We need the visible side of a toy tyrannosaur's upper jaw, one of five parallel upright plates that make up the snout. It should read as the animal's and be safe for small fingers. Two cross plates, each 3 mm thick, space the five. The rear one comes up from below, and its slot ends at the datum. The front one comes down from above, 18.5 mm further forward, and its slot ends 5 mm below the datum. A cheek plate lies flat against the outside as far as 16 mm ahead of the datum, and the next snout plate is 3.75 mm away on the inside. The plate carries only its own weight and the push of assembly, by hand and without glue. The yearly number is 80,000.

This is a flat outline with two half laps, so laser-cut 3 mm plywood suits it. The rear slot opens downward and the front one upward. The plate drops over the rear cross plate, and the front one then drops in and locks it. Each slot ends level with its partner's, so the plates seat fully. They are 0.08 mm tight, with bumps that crush in thick sheet.

About 5.5 mm of wood is left over the rear slot. That is enough for a plate that carries only itself, and the cross plate fills the gap.

The snout runs 33 mm ahead of the rear slot, well past the cheek, so the part that shows has the nostril, a 5 by 9 mm oval. Six teeth stand along the lower edge. They are short and about 2 mm wide at their rounded tips, so that they neither prick nor snap off easily.

The part in build123d (millimetres):

```python
"""Outer snout, in side view: X runs forward, Y up, and Z = 0 is the middle of the sheet. The datum, where the rear slot ends, is at (133.5, 41)."""

from math import copysign, sqrt
from build123d import *

PLY = 3
GRIP = 0.08  # slots and mortises are this much under size
EASE = 0.7  # radius at the mouth of a slot
NIB, NIB_R = 0.15, 2  # a bump on each flank crushes, and takes up the scatter of sheet and cut
UP = 90
DOWN = -90
SIDES = (-1, 1)  # right, left
EYE_KEY_U, EYE_KEY_LAP = 133.5, 41
NOSE_KEY_U, NOSE_KEY_LAP = 152, 36
NOSTRIL_AT, NOSTRIL_SIZE = (158.5, 30), (2.5, 4.5)
UPPER_TEETH = [(137.5, 25.5), (142, 22), (146.5, 18), (152, 15), (157.5, 12.5), (162.5, 12.5)]
OUTER_SNOUT = [(128, 35), (134, 31), (139, 27.5), (144, 23.5), (150, 19), (156, 16.5), (161, 15.5), (164.5, 16.5), (166.5, 21), (167, 28), (164.5, 36.5), (159, 42),
               (152, 43.5), (144, 45), (136, 46.5), (128, 46)]
TOOTH_L, TOOTH_ROOT, TOOTH_TIP = 5, 2.2, 1.1


def contour(*runs):
    """A closed outline. A run of three points or more is a smooth curve, and straight lines join the runs."""
    with BuildSketch() as outline:
        with BuildLine():
            if len(runs) == 1 and runs[0][0] != runs[0][-1]:
                Spline(*runs[0], periodic=True)
            else:
                for run, following in zip(runs, runs[1:] + runs[:1]):
                    if len(run) > 2:
                        Spline(*run)
                    elif len(run) == 2:
                        Line(*run)
                    if run[-1] != following[0]:
                        Line(run[-1], following[0])
        make_face()
    return outline.sketch


def on(frame, *points):
    """Points of a slanted frame, in the sketch that holds it."""
    return [tuple((frame * Pos(*point)).position)[:2] for point in points]


def nib(frame, along, flank):
    """Draws a low bump on a flank that lies beside the frame's X axis."""
    half, crest = sqrt(2 * NIB_R * NIB - NIB ** 2), flank - copysign(NIB, flank)
    arc = Edge.make_three_point_arc((along - half, flank), (along, crest), (along + half, flank))
    add(frame * Face(Wire([arc, Edge.make_line(arc @ 1, arc @ 0)])))


def slot(sketch, root, heading, width=PLY, ease=EASE, nibs=SIDES):
    """Cuts a tight lap slot from its root out through the nearest edge, and eases its mouth."""
    frame, half = Pos(*root) * Rot(0, 0, heading), (width - GRIP) / 2
    strip = frame * Pos(50, 0) * Face.make_rect(100, 2 * half)
    add((sketch.sketch_local & strip).faces().sort_by_distance((*root, 0))[0], mode=Mode.SUBTRACT)
    corners = [(frame * Pos(0, side * half)).position for side in SIDES]
    flank = lambda corner: max((e for e in sketch.edges() if e.distance_to(corner) < 1e-4), key=lambda e: abs((e % 0.5).dot(frame.x_axis.direction)))
    fillet([flank(corner).vertices().sort_by_distance(corner)[-1] for corner in corners], ease)
    depth = min(flank(corner).length for corner in corners)
    for side in nibs:
        nib(frame, depth / 2, side * half)


def teeth(tips, heading):
    """Draws a row of blunt teeth that point one way."""
    for tip in tips:
        frame = Pos(*tip) * Rot(0, 0, heading)
        add(contour(on(frame, (-TOOTH_L, -TOOTH_ROOT)), on(frame, (-TOOTH_TIP, -TOOTH_TIP), (0, 0), (-TOOTH_TIP, TOOTH_TIP)), on(frame, (-TOOTH_L, TOOTH_ROOT))))


def snout_plate(sketch, outline, tips):
    add(contour(outline, outline[:1]))
    slot(sketch, (EYE_KEY_U, EYE_KEY_LAP), DOWN)
    slot(sketch, (NOSE_KEY_U, NOSE_KEY_LAP), UP)
    teeth(tips, DOWN - 10)


with BuildPart() as part:
    with BuildSketch() as sketch:
        snout_plate(sketch, OUTER_SNOUT, UPPER_TEETH)
        with Locations(NOSTRIL_AT):
            Ellipse(*NOSTRIL_SIZE, mode=Mode.SUBTRACT)
    extrude(amount=PLY / 2, both=True)

result = part.part
```
